Detergent tank for a washing drone, 10 L, lifted out upward by hand when full (100 N of detergent). In flight with a hose it carries only 2 L, and the crew must see that level.

Sizes in mm: x from the middle plane, y rearward, z from the body's underside.

- Bay: x ±103, y -101 to 42.5 at its rim, z 96, and 1 wider a side at z 0.
- Support: rubber strips beside the bay, top at z 99.5, |x| 103 to 135. Their sprung leaves reach in to |x| 99 at z 90 and should hold the tank down.
- Four ribs steady it at x ±50, y -96.3 and 38.3.
- A cover ahead slopes from y -102, z 110 to y -178, z 200.
- Screw caps, 6 mm pitch: a 104 mm filler, and a 40 mm outlet at the lowest point with an 18 mm hexagon strainer inside.
- 1,000 a year.

I rotation-mould it in HDPE with a 3 mm wall. The process closes the whole shape, hollow handle included, in one cheap mould. HDPE stands detergent if the grade resists stress cracking, which detergents bring on in common polyethylene, so I order such a grade.

The belly drops through the bay and wide shoulders rest on the strips. The belly's ends bow by 2 mm, and at the ribs the gap is 1.3 mm at each end. Rotation-moulded HDPE varies by about 1%, or 1.3 mm on the belly's 132 mm there, so a long tank keeps half of its 2.6 mm of play; with gaps of 0.3 mm it would jam. A 1 mm ridge on each side, at z 85, catches under the strips' leaves. A second one at z -46 marks 2 L.

The front leans with the cover, about 2 mm clear of it, which gains volume above the body. The filler neck tilts 20° forward, away from the handle, and is routed open to 98 mm. The spout is drilled 25 mm, so the strainer, 21 mm across its corners, goes through. Both necks carry 1.25 turns of a coarse bead, 2.1 mm high. The handle runs across the tank, where the top is wide enough, and its opening is 101 mm long and 45 mm high: a gloved hand needs about 100 mm by 45 mm. Along the tank, behind the filler neck, there is length for only about 43 mm, or two fingers, which is no safe hold on a full tank. A loose core forms the opening, in two halves drawn forward and back, as the rounded legs stand closest at their middle. A full tank's weight lies nearly 40 mm ahead of the handle, so it hangs about 10° nose down, and lifting it still needs a trial. Shallow panels break up the flat shoulders.

The model, in FreeCAD:

```python
"""Tank."""

import FreeCAD as App
import Part
from FreeCAD import Vector
from math import copysign, radians, sqrt, tan

SIDES = (1, -1)
DECK = 96
STRIP_T = 3.5
TANK_WALL, TANK_R, BELLY_R, CREASE_R, TANK_X = 3, 10, 16, 3.1, 99.5
SEAT_Z = DECK + STRIP_T
SHOULDER_FACETS = (
    ((TANK_X, 0, SEAT_Z - 0.5), (TANK_X, 40, SEAT_Z - 0.5), (0, 0, SEAT_Z - 2.5)),
    ((145, -60, 100), (133, 40, 100), (145, -60, 120)),
    ((145, -60, 100), (136, -110, 100), (145, -60, 120)),
    ((145, -60, 118), (133, 40, 118), (86, 0, 228)),
    ((145, -60, 118), (136, -110, 118), (68, -168, 206)),
    ((0, -99, 110), (100, -97, 110), (0, -175, 200)),
    ((0, -177, 200), (60, -171, 200), (0, -177, 220)),
    ((0, -136, 228), (100, -136, 225), (0, -177, 214)),
    ((0, 0, 230), (0, 40, 230), (100, 0, 226)),
    ((0, 41, 100), (100, 39, 100), (0, 41, 200)),
)
BELLY_FACETS = (
    ((TANK_X, 0, 90), (TANK_X, 30, 90), (97, 0, -130)),
    ((0, -96, 0), (100, -94, 0), (0, -96, 100)),  # the ends clear the bay's ribs by 1.3
    ((0, 38, 0), (100, 36, 0), (0, 38, 100)),
    ((0, 0, -138), (0, 30, -138), (100, 0, -128)),
    ((0, 0, 150), (0, 30, 150), (100, 0, 145)),
)
PANEL = [(-42, -38), (36, -38), (36, 34), (-20, 34), (-42, 6)]  # recess in each shoulder
PANEL_AT, PANEL_DEPTH = (115, -15, 172), 3
CATCH_Z, LEVEL_Z, RIDGE_Y, RIDGE_H = 85, -46, (-49, -9), 1  # ridges on each side: one catches under the rail strip, one marks the 2 L that fly with the hose
NECK_TILT, NECK_D, NECK_L = 20, 104, 60
NECK = App.Placement(Vector(0, -118, 261), App.Rotation(Vector(1, 0, 0), NECK_TILT))  # middle of the neck's rim
HANDLE_PATH, HANDLE_BEND, HANDLE_W, HANDLE_T = [(-61, 215), (-61, 286), (61, 286), (61, 215)], 15, 38, 21  # a gloved hand goes through
SPOUT_D, SPOUT_L, SPOUT_BORE = 40, 32, 25
SPOUT = App.Placement(Vector(0, -30, -158), App.Rotation(Vector(1, 0, 0), 180))
CAP_PITCH = 6
CAP_TURNS = 1.25
BEAD_H, BEAD_TIP, BEAD_FLANK, BEAD_FROM = 2.1, 1.2, 30, 3.5


def polygon(points):
    """A closed wire through the points."""
    points = [Vector(*p) for p in points]
    return Part.makePolygon(points + points[:1])


def lean(length, angle):
    return length * tan(radians(angle))


def cylinder(d, root, tip, place):
    """A cylinder between two heights of the place."""
    return Part.makeCylinder(d / 2, tip - root, Vector(0, 0, root)).transformed(place.toMatrix())


def facet_plane(facet, inside):
    """A point of the facet and its outward normal."""
    a, b, c = [Vector(*p) for p in facet]
    normal = (b - a).cross(c - a).normalize()
    return a, normal * copysign(1, normal.dot(a - Vector(*inside)))


def project(point, base, normal):
    return point - normal * (point - base).dot(normal)


def faceted(facets, inside, radius, wall=0):
    """The symmetric body behind the facets, with all edges rounded; with a wall, the room inside it."""
    core = Part.makeBox(700, 700, 400, Vector(*inside) - Vector(350, 350, 200))
    for facet in facets:
        for s in SIDES:
            base, normal = facet_plane([(s * x, y, z) for x, y, z in facet], inside)
            place = App.Placement(base - normal * radius, App.Rotation(Vector(0, 0, 1), normal))
            outside = Part.makeBox(4000, 4000, 4000, Vector(-2000, -2000, 0))
            core = core.cut(outside.transformed(place.toMatrix()))
    return core.Solids[0].makeOffsetShape(radius - wall, 1e-4)


def thread_bead(root_r, tip_r, start, turns=CAP_TURNS, tip=BEAD_TIP):
    """A right-hand thread that rises from the height start."""
    base = tip / 2 + lean(tip_r - root_r, BEAD_FLANK)
    path = Part.makeHelix(CAP_PITCH, turns * CAP_PITCH, root_r)
    path.translate(Vector(0, 0, start))
    section = polygon([(root_r, 0, start - base), (tip_r, 0, start - tip / 2), (tip_r, 0, start + tip / 2), (root_r, 0, start + base)])
    return Part.Wire(path.Edges).makePipeShell([section], True, True)


BEAD_START = -BEAD_FROM - CAP_TURNS * CAP_PITCH


def tank_handle(wall):
    p0, p1, p2, p3 = [Vector(x, 0, z) for x, z in HANDLE_PATH]
    right, up = Vector(1, 0, 0), Vector(0, 0, 1)
    r = HANDLE_BEND
    k = r * (1 - sqrt(0.5))
    path = Part.Wire([
        Part.LineSegment(p0, p1 - up * r).toShape(),
        Part.Arc(p1 - up * r, p1 + (right - up) * k, p1 + right * r).toShape(),
        Part.LineSegment(p1 + right * r, p2 - right * r).toShape(),
        Part.Arc(p2 - right * r, p2 - (right + up) * k, p2 - up * r).toShape(),
        Part.LineSegment(p2 - up * r, p3).toShape(),
    ])
    section = Part.Ellipse(p0 + Vector(0, HANDLE_W / 2 - wall, 0), p0 + right * (HANDLE_T / 2 - wall), p0)
    return path.makePipeShell([Part.Wire([section.toShape()])], True, False)


def shoulder_panel(s, wall):
    """The recess in the shoulder on the side s, its sides at 45 degrees and its corners rounded."""
    base, normal = facet_plane([(s * x, y, z) for x, y, z in SHOULDER_FACETS[3]], (0, 0, 0))
    middle = project(Vector(s * PANEL_AT[0], *PANEL_AT[1:]), base, normal)
    x_dir = Vector(0, 0, 1).cross(normal).normalize()
    place = App.Placement(middle, App.Rotation(x_dir, normal.cross(x_dir), normal, "ZXY"))
    points = [(s * x, y, 0) for x, y in PANEL[::s]]  # anticlockwise on both sides
    core = Part.Face(polygon(points)).makeOffset2D(-10)
    floor = core.makeOffset2D(6 + 0.4 * wall).Wires[0]
    rim = core.makeOffset2D(10 + 0.4 * wall).Wires[0]
    floor.translate(Vector(0, 0, -PANEL_DEPTH - wall))
    rim.translate(Vector(0, 0, 1 - wall))
    return Part.makeLoft([floor, rim], True, True).transformed(place.toMatrix())


def side_ridge(s, z, wall):
    """A ridge on the side s at the height z."""
    side = project(Vector(TANK_X, 0, z), *facet_plane(BELLY_FACETS[0], (0, 0, 0))).x - wall
    y0, y1 = RIDGE_Y
    sections = []
    for x, g in ((side - 0.5, lean(RIDGE_H + 0.5, 60)), (side + RIDGE_H, 0)):
        z0, z1 = z - 0.5 - g, z + 0.5 + g
        sections.append(polygon([(s * x, y0 - g, z0), (s * x, y1 + g, z0), (s * x, y1 + g, z1), (s * x, y0 - g, z1)]))
    return Part.makeLoft(sections, True, True)


def creases(joined, *shapes):
    """The edges of the joined body where the surfaces of the shapes meet."""
    edges = []
    for e in joined.Edges:
        middle = Part.Vertex(e.valueAt((e.FirstParameter + e.LastParameter) / 2))
        if all(middle.distToShape(shape.Shells[0])[0] < 1e-3 for shape in shapes):
            edges.append(e)
    return edges


def tank_body(wall=0):
    """The tank's outside; with a wall, the room in it."""
    body = faceted(SHOULDER_FACETS, (0, -50, 170), TANK_R, wall)
    for s in SIDES:
        body = body.cut(shoulder_panel(s, wall))
    body = body.removeSplitter()
    lobes = (
        faceted(BELLY_FACETS, (0, -30, 0), BELLY_R, wall),
        cylinder(NECK_D - 2 * wall, -NECK_L + wall, wall, NECK),
        cylinder(SPOUT_D - 2 * wall, -SPOUT_L, -wall, SPOUT),
        tank_handle(wall),
    )
    for lobe in lobes:
        joined = body.fuse(lobe).removeSplitter()
        if wall:
            joined = joined.makeFillet(CREASE_R, creases(joined, body, lobe))
        body = joined
    if not wall:
        for place, d in ((NECK, NECK_D), (SPOUT, SPOUT_D)):
            bead = thread_bead(d / 2 - 0.5, d / 2 + BEAD_H, BEAD_START)
            body = body.fuse(bead.transformed(place.toMatrix()))
    for z in (CATCH_Z, LEVEL_Z):
        for s in SIDES:
            body = body.fuse(side_ridge(s, z, wall))
    return body.removeSplitter()


part = tank_body().cut(tank_body(TANK_WALL))
part = part.cut(cylinder(SPOUT_BORE, -TANK_WALL, 0, SPOUT))

result = part.removeSplitter()
Part.show(result)
```
